A supply line screws into this part, which passes the liquid to a thin steel tube leading into a miniature valve. Depths run from the port's mouth.

- Supply fitting: 0.138-40 UNF nut (Ø3.505 mm, 0.635 mm pitch), needing 3.8 mm of thread. Its ferrule seats in a 60° cone that is Ø2.5 mm at 4.8 mm.
- The steel tube ends at 6.6 mm. It has a plain Ø1.42 mm nose, 1.2 mm long, then is Ø1.6 mm, knurled for 2.6 mm and grooved.
- The joint to the tube must seal at 8 bar, which pushes it apart with 1.3 N. It must also resist about 42 N mm when the fitting is tightened by hand.
- Fitters steady the part with a 4.5 mm spanner.
- An electrical terminal ends at 11.4 mm, beside the tube; stay clear of it.
- Neighbouring valves stand at 6.35 mm pitch.
- Liquid: isopropanol with weak acids, 10 to 60 °C. Quantity: 3,000 a year.

PEEK withstands the liquid and can seal directly on steel. The body is injection moulded with 0.5° of draft on port and neck. The thread is then tapped, and the sealing bore and a key groove are cut, because the bore needs a closer size than the mould gives and the groove is an undercut. The port is cored 1 mm past the thread, so the tap has room to run out.

The tube's nose presses into a Ø1.4 mm bore, 0.02 mm tight, and makes the seal. Behind it a Ø1.7 mm socket takes epoxy. On a smooth bond the torque would give about 4 MPa, so eight moulded flutes and a Ø2.1 mm groove lock the epoxy against turning and pulling.

The head is Ø4.9 mm, well inside the pitch, with six flats at 4.45 mm for the spanner. They leave 0.47 mm of wall outside the thread. A 30° taper leads to a Ø3.2 mm neck. The part is 10.5 mm long and ends 0.9 mm before the terminal.

CAD program (build123d, mm):

```python
"""Inlet coupling."""

from math import radians, tan
from build123d import *

HEAD_D, HEAD_L, HEAD_EDGE, NECK_D, TUBE_D = 4.9, 4.8, 0.2, 3.2, 1.6
FLATS_AF, FLATS_L = 4.45, 3.2  # for a 4.5 spanner
INLET_L = 10.5
INLET_TAPER = 30
THREAD_D = 3.505
THREAD_DEPTH, PORT_D, PORT_DEPTH = 3.8, 2.85, 4.8
CONE_D, CONE_ANGLE, PASSAGE_D = 2.5, 30, 0.8
SOCKET_D = 1.7
SOCKET_FLOOR = 6.6
GRIP_D, GRIP_L = 1.4, 1  # the drilled end of the socket
FLUTES, FLUTE_D, KEY_GROOVE_D = 8, 0.4, 2.1  # key the epoxy in the socket against turning and pulling
EPOXY_FROM = SOCKET_FLOOR + GRIP_L + (SOCKET_D - GRIP_D) / 2
DRAFT = 0.5  # on the port and the neck
RING_W = 0.4
UP = (Align.CENTER, Align.CENTER, Align.MIN)


def cone_depth(d):
    """How far under a port's mouth its cone is d across."""
    return PORT_DEPTH + (CONE_D - d) / 2 / tan(radians(CONE_ANGLE))


def rims(part, d, *heights):
    """The round edges of diameter d at these heights."""
    return [edge for edge in part.edges().filter_by(GeomType.CIRCLE)
            if abs(edge.radius - d / 2) < 1e-4 and any(abs(edge.arc_center.Z - z) < 1e-4 for z in heights)]


machined = True
length = INLET_L
taper = INLET_TAPER
machined = machined

neck_from = HEAD_L + (HEAD_D - NECK_D) / 2 / tan(radians(taper))
tip_d = NECK_D - 2 * (length - neck_from) * tan(radians(DRAFT))
with BuildPart() as body:
    with BuildSketch(Plane.XZ):
        Polygon((0, 0), (HEAD_D / 2, 0), (HEAD_D / 2, HEAD_L), (NECK_D / 2, neck_from), (tip_d / 2, length),
                (0, length), align=None)
    revolve()
    chamfer(rims(body, HEAD_D, 0) + rims(body, tip_d, length), HEAD_EDGE)
    with BuildSketch():
        Circle(HEAD_D)
        RegularPolygon(FLATS_AF / 2, 6, major_radius=False, mode=Mode.SUBTRACT)
    extrude(amount=FLATS_L, mode=Mode.SUBTRACT)
    with BuildSketch(Plane.XY.offset(PORT_DEPTH)):
        Circle(PORT_D / 2)
    extrude(amount=-PORT_DEPTH, taper=-DRAFT, mode=Mode.SUBTRACT)
    with Locations((0, 0, PORT_DEPTH)):
        Cone(CONE_D / 2, 0, cone_depth(0) - PORT_DEPTH, align=UP, mode=Mode.SUBTRACT)
    with BuildSketch(Plane.XZ), Locations((0, EPOXY_FROM)):
        Polygon((0, -SOCKET_D / 2), (SOCKET_D / 2, 0), (SOCKET_D / 2, length), (0, length), align=None)
    revolve(mode=Mode.SUBTRACT)
    with BuildSketch(Plane.XY.offset(EPOXY_FROM)):
        with PolarLocations(TUBE_D / 2, FLUTES):
            Circle(FLUTE_D / 2)
    extrude(amount=length, mode=Mode.SUBTRACT)
    Hole(PASSAGE_D / 2)
    if machined:
        Cylinder(THREAD_D / 2, THREAD_DEPTH, align=UP, mode=Mode.SUBTRACT)
        with Locations((0, 0, SOCKET_FLOOR)):
            Cylinder(GRIP_D / 2, length, align=UP, mode=Mode.SUBTRACT)
        with Locations((0, 0, EPOXY_FROM)):
            Cylinder(KEY_GROOVE_D / 2, RING_W, align=UP, mode=Mode.SUBTRACT)

result = body.part
```
